On top of a small stirrer motor runs a cooling fan. Its air must be led past the winding, and loose wires must be kept out of its blades. One part should do both.

Heights are from the motor's top face, distances from its shaft:

- Two M4 threads in the motor, 24 mm to the front and 24 mm to the rear.
- Shaft: 5 mm, ending 18 mm up.
- Fan: 56 mm across, from 6 to 16 mm up. Its collar, 9 mm across, starts 2 mm up.
- Wires: four bundles, 3 to 5 mm thick, rise past the left and right sides, near the front and rear ends. They need holding there.
- The head's side covers are 55 mm to the left and right.

The motor turns at 2,600 rpm, or 43 Hz. The head's own vibration lies not far above that, and weight up here lowers it, so keep the part light. The air is warm and can be damp. Yearly need: 2,000.

Weight high in the head is unwelcome, so I choose 1 mm aluminium 5052. The part has about 7 cm³ of metal: 7 x 2.7 = 19 g, against some 55 g in steel. It is laser-cut and folded into a square tray with four walls.

Inside it measures 62 mm, which leaves 3 mm round the 56 mm fan. The walls are 21 mm high and end 5 mm above the blades, so a wire that slackens beside them meets a wall first.

Two openings of 16 x 50 mm in the floor pass the air that cools the winding. Between them an 18 mm web carries the two screw holes, and a 10 mm hole for the shaft.

The left and right walls each have two 4 mm holes, 4 mm from the wall's ends. The corners are left open, so a cable tie goes through the hole and round the end of the wall, and holds its bundle on the outside. Open corners also need no welding.

The part in build123d (millimetres):

```python
"""Fan shroud. Screwed on the motor: it leads the fan's air onto the winding, and the wires are tied to its outside"""

from build123d import *

SHEET = 1.0
CLEAR = {3: 3.4, 4: 4.5}
MOTOR_PITCH = 48
SHROUD_W = 64
SHROUD_H = 21
TIE_HOLE, TIE_BAR, TIE_Z = 4, 4, 15  # a cable tie goes round the bar between such a hole and the edge
RIGHT = (1, 0, 0)


def strip(points, t, radii={}):
    """Section of a folded sheet: one face runs through the points and the metal lies to its left.
    Inside radii are one thickness, except at the corners named in radii."""
    face = [Vector(p) for p in points]
    left = [(b - a).normalized().rotate(Axis.Z, 90) for a, b in zip(face, face[1:])]
    back = [p + (a + b) * (t / (1 + a.dot(b))) for p, a, b in zip(face, [left[0], *left], [*left, left[-1]])]
    with BuildSketch() as section:
        Polygon(*face, *back[::-1], align=None)
        for k in range(1, len(face) - 1):
            inside, outside = (back[k], face[k]) if left[k - 1].cross(left[k]).Z > 0 else (face[k], back[k])
            fillet(section.vertices().sort_by_distance(inside)[0], radii.get(k, t))
            fillet(section.vertices().sort_by_distance(outside)[0], radii.get(k, t) + t)
    return section.sketch


def facing(at, way):
    """The place of a part whose z axis points that way."""
    return Plane(at, z_dir=way).location


half, t = SHROUD_W / 2, SHEET
with BuildPart() as shroud:
    for plane in (Plane.XZ, Plane.YZ):
        with BuildSketch(plane):
            add(strip([(-half, SHROUD_H), (-half, 0), (half, 0), (half, SHROUD_H)], t))
        extrude(amount=half - 3 * t, both=True)
    with BuildSketch():
        Circle(5)
        with GridLocations(0, MOTOR_PITCH, 1, 2):
            Circle(CLEAR[4] / 2)
        with GridLocations(34, 0, 2, 1):
            RectangleRounded(16, 50, 5)
    extrude(amount=t, mode=Mode.SUBTRACT)
    with Locations([facing((0, s * (half - 3 * t - TIE_BAR - TIE_HOLE / 2), TIE_Z), RIGHT) for s in (-1, 1)]):
        Hole(TIE_HOLE / 2)

result = shroud.part
```
